Inside a motor's terminal box, a carrier holds three feed-through connectors in a row: motor leads plug in from below, machine cables from above.

- Connectors snap into a panel 2 mm thick. Bodies along x by y: power 10.0 x 32.9 mm at x 15; auxiliary 7.7 x 17.6 at x 1; feedback 10.9 x 19.9 at x -13
- Fixed by M3 screws on four posts at (±9, ±22)
- Free room in the box: 56 x 54 mm
- Power carries 400 V drive output and must be well parted from the low-voltage circuits
- Plugging forces by hand; flame-retardant; about 100 °C
- Yearly need: 6,000

The connectors ask for a 2 mm panel, so the carrier is a flat plate of that thickness, 48 x 51 mm, moulded in flame-retardant PA6-GF30. Glass keeps the thin plate stiff between its four screws when a plug is pushed in.

Each opening is 0.1 mm larger all round than its connector, so the barbs can snap without the body rattling.

Power and auxiliary bodies stand only about 5 mm apart. A wall 6 mm high and 34 long between them makes the surface path over it 5 + 2 × 6 = 17 mm, though only about 10 mm round its ends; below the plate, 5 mm remain. A second wall parts auxiliary from feedback. Both are 1.6 mm thick, 80% of the plate, where 50 to 70% is usual for ribs; sink marks must be expected below them, but nothing seats there.

Everything rises from a flat underside, which is the parting face. Openings and screw holes widen upward by 1°, so the plate draws off the mould without slides.

The model, in FreeCAD:

```python
"""Terminal carrier."""

import math

import FreeCAD as App
import Part
from FreeCAD import Vector

CLEAR = {3: 3.4, 4: 4.5, 6: 6.6}
CARRIER_SCREWS = [(i * 9, j * 22) for i in (1, -1) for j in (1, -1)]
CARRIER_L = 48
CARRIER_W = 51
CARRIER_T = 2
HEADERS = {"Power": (4, 1, 7.62, 15), "Auxiliary": (4, 1, 3.81, 1), "Feedback": (5, 2, 3.5, -13)}  # poles, rows, pitch, x
HEADER_WALL = 1.2
LEAN = math.tan(math.radians(1))  # draft of all walls, per mm of height


def rounded_wire(centres, radius, z):
    """An outline of equal arcs about the centres, counterclockwise from +x, joined by tangent lines."""
    step = 360 / len(centres)
    arcs = [
        Part.makeCircle(radius, Vector(x, y, z), Vector(0, 0, 1), i * step, (i + 1) * step)
        for i, (x, y) in enumerate(centres)
    ]
    edges = []
    for i, arc in enumerate(arcs):
        following = arcs[(i + 1) % len(arcs)]
        edges += [arc, Part.makeLine(arc.Vertexes[-1].Point, following.Vertexes[0].Point)]
    return Part.Wire(edges)


def rounded_boss(centres, radius, z, height):
    """A rounded boss whose walls lean in from its foot at z."""
    foot = rounded_wire(centres, radius, z)
    top = rounded_wire(centres, radius - height * LEAN, z + height)
    return Part.makeLoft([foot, top], True, True)


def rectangle_wire(x, length, width, z):
    """A rectangle centred on (x, 0)."""
    a, b = length / 2, width / 2
    return Part.makePolygon([
        Vector(x - a, -b, z),
        Vector(x + a, -b, z),
        Vector(x + a, b, z),
        Vector(x - a, b, z),
        Vector(x - a, -b, z),
    ])


def header_size(name):
    """A header's body along x and y."""
    poles, rows, pitch, _ = HEADERS[name]
    return rows * pitch + 2 * HEADER_WALL + (1.5 if pitch < 5 else 0), poles * pitch + 2 * HEADER_WALL


cx, cy = CARRIER_L / 2 - 3, CARRIER_W / 2 - 3
carrier = rounded_boss([(cx, cy), (-cx, cy), (-cx, -cy), (cx, -cy)], 3, 0, CARRIER_T)

# Barriers between the power, auxiliary and feedback headers
end = (34 - 1.6) / 2
barriers = [rounded_boss([(x, end), (x, -end)], 1.6 / 2, CARRIER_T, 6) for x in (7.4, -5.3)]
carrier = carrier.multiFuse(barriers).removeSplitter()

# Openings widen towards the top
spread = CARRIER_T * LEAN
openings = []
for name, (*_, x) in HEADERS.items():
    length, width = [v + 0.2 for v in header_size(name)]
    openings.append(Part.makeLoft([
        rectangle_wire(x, length, width, 0),
        rectangle_wire(x, length + 2 * spread, width + 2 * spread, CARRIER_T),
    ], True, True))
for x, y in CARRIER_SCREWS:
    openings.append(Part.makeCone(CLEAR[3] / 2, CLEAR[3] / 2 + spread, CARRIER_T, Vector(x, y, 0)))
for opening in openings:
    carrier = carrier.cut(opening)

result = carrier.removeSplitter()
Part.show(result)
```
